Two torsion springs that lift a centrifuge's lid sit 86 mm apart on an 8 mm steel hinge pin, and this sleeve keeps their coils in line with it. With the lid shut the coils measure 10.5 mm inside, which is their smallest; they widen as the lid opens through 80°. The ears that carry the pin stand 154 mm apart, and the sleeve lies loose between them. It sees side loads of up to about 130 N from each spring, slow turning and a little ethanol from wiping, for 3,000 machines a year.

A coil that is loose on its pin cocks under load and rubs on it, so the space between them has to be filled without ever gripping the spring. The tightest case is the shut lid, when the coils measure 10.5 mm inside. An outside diameter of 10 mm leaves 0.25 mm all round there, and more in every other position.

A wall of 0.9 mm gives a bore of 8.2 mm, which turns freely on the 8 mm pin. At 153 mm long, the sleeve supports both springs and keeps 1 mm of end play between the ears.

Acetal slides on steel without grease and isn't troubled by ethanol. With the lid shut each spring holds about 1.7 N·m, and its short leg bears about 13 mm from the pin's axis, so its end coil presses on the sleeve with about 130 N. Even if a single turn of the 2.5 mm wire takes all of that, the wall is squeezed against the pin with 130 / (2.5 × 8) = 6.5 MPa, about a tenth of acetal's yield strength. The wire may leave shallow marks in the surface. The shape is a plain tube, so it is sawn from tube stock. Moulding it would need a slender core 153 mm long for a part with no other features.

The part in build123d (millimetres):

```python
"""Spring sleeve. Fills the coils, so that they can't cock on the pin."""

from build123d import *

PLATE = 3
EAR_X = 80
COIL_SLEEVE = (10, 0.9, 2 * (EAR_X - PLATE) - 1)  # diameter, wall, length


def turned(points, rounds=()):
    """A half section (r, z) revolved about z."""
    with BuildPart() as body:
        with BuildSketch(Plane.XZ) as half:
            Polygon(*points, align=None)
            for corner, radius in rounds:
                fillet(half.vertices().sort_by_distance((*points[corner], 0))[0], radius)
        revolve(axis=Axis.Z)
    return body.part


def tube(outer, inner, length):
    return turned([(inner / 2, 0), (outer / 2, 0), (outer / 2, length), (inner / 2, length)])


d, wall, length = COIL_SLEEVE

result = tube(d, d - 2 * wall, length)
```
